Design the lower tie between a conveyor's leg and its side plate, 120 a year. The leg is an upright 40 mm tube that runs on above and below the tie; the plate is upright too, with its outer face 55 mm from the tube's axis, its lower edge level with the tie's underside, and at least 40 mm of length to either side of the axis. The leg's 750 N are shared with a second tie 225 mm higher, which leaves 375 N upright here, and because the leg stands off the plate there is a level force of 750 x 55 / 225 = 183 N as well; both act under daily hosing at 80 °C.

The tube runs through, so the tie has to meet its side. A 20 mm radius cut in the end fits the tube and gives a curved weld, and the other end is 80 mm wide for a long weld on the plate.

The cut stops 8 mm short of the tube's axis. Taken on to the axis, the two horns would thin to points that burn away under the torch; here they end blunt, about 4.6 mm wide.

Laser-cut 5 mm stainless 304 plate is enough. Over the 35 mm between tube and plate the upright load gives 375 x 35 = 13,100 N mm, and on a section 54 mm wide that is 58 N/mm². The level force adds less than 1 N/mm², as it acts along the plate's own plane.

The part in FreeCAD (millimetres):

```python
"""Leg tab."""

import FreeCAD as App
import Part
from FreeCAD import Vector

PLATE = 5
LEG_Y = 440
LEG_D = 40
TAB_BASE, TAB_HORN = 80, 8  # a tab's blunt horns end so far from the leg's axis
SIDE_Y = 385

outline = Part.makePolygon([
    Vector(-LEG_D / 2, 0, 0),
    Vector(LEG_D / 2, 0, 0),
    Vector(TAB_BASE / 2, LEG_Y - SIDE_Y, 0),
    Vector(-TAB_BASE / 2, LEG_Y - SIDE_Y, 0),
    Vector(-LEG_D / 2, 0, 0),
])
part = Part.Face(outline).extrude(Vector(0, 0, PLATE))
part = part.cut(Part.makeCylinder(LEG_D / 2, PLATE))
part = part.cut(Part.makeBox(TAB_BASE, 2 * TAB_HORN, PLATE, Vector(-TAB_BASE / 2, -TAB_HORN, 0)))

result = part.removeSplitter()
Part.show(result)
```
